A freezer shelf is a 1 mm stainless 304 tray, 564 mm wide and 640 mm deep, hung at its two sides. On its own the deck would sag in the middle. This part goes under the deck, across the width, and stops that.

- Load on the shelf: 300 N, spread. Assume that this part may have to carry all of it.
- The tray's edges turn down 24 mm below the deck's underside. The part must not show below them.
- At the two sides, lips turn in at the bottom and leave 532 mm between them. The part has to be brought up through that gap.
- It sees -60 °C, frost, melt water and disinfectant, so water must not be trapped.
- It is never taken off again.
- Yearly number: 1,200.

Since it stays on a stainless tray for good, I make it of the same 304, 1 mm thick, laser cut, folded and spot-welded to the deck, then passivated.

A top-hat section puts metal far from the middle for little weight. It is 40 mm wide and 16 mm deep, with 14 mm feet that give the electrodes room. It ends 8 mm above the tray's lower edge.

With the whole 300 N on it, the moment is 300 × 564 / 8 = 21,150 Nmm. The section modulus is about 490 mm³, so the stress is 43 MPa, far below the yield of 304.

It is 526 mm long, so it passes between the lips with 3 mm at each end. The deck bridges the last 18 mm to either side, which a load test should confirm. The open ends let melt water run out.

CAD program (CadQuery, mm):

```python
"""Shelf stiffener."""

import cadquery as cq

S = 1  # stainless sheet
SHELF_W = 564
SHELF_LIP = 16

w = 40
h = 16
foot = 14
t = S
length = SHELF_W - 2 * SHELF_LIP - 6

profile = [
    (0, w / 2 + foot),
    (0, w / 2 - t),
    (h - t, w / 2 - t),
    (h - t, t - w / 2),
    (0, t - w / 2),
    (0, -w / 2 - foot),
    (t, -w / 2 - foot),
    (t, -w / 2),
    (h, -w / 2),
    (h, w / 2),
    (t, w / 2),
    (t, w / 2 + foot),
]

result = cq.Workplane("XY").polyline(profile).close().extrude(length / 2, both=True)

# inside of the bends
result = (
    result.edges("|Z")
    .filter(lambda e: t / 2 < e.Center().x < h - t / 2 and abs(e.Center().y) < w / 2 + t)
    .fillet(t)
)

# outside of the bends
result = (
    result.edges("|Z")
    .edges("<X or >X")
    .filter(lambda e: abs(e.Center().y) < w / 2 + t)
    .fillet(2 * t)
)
```
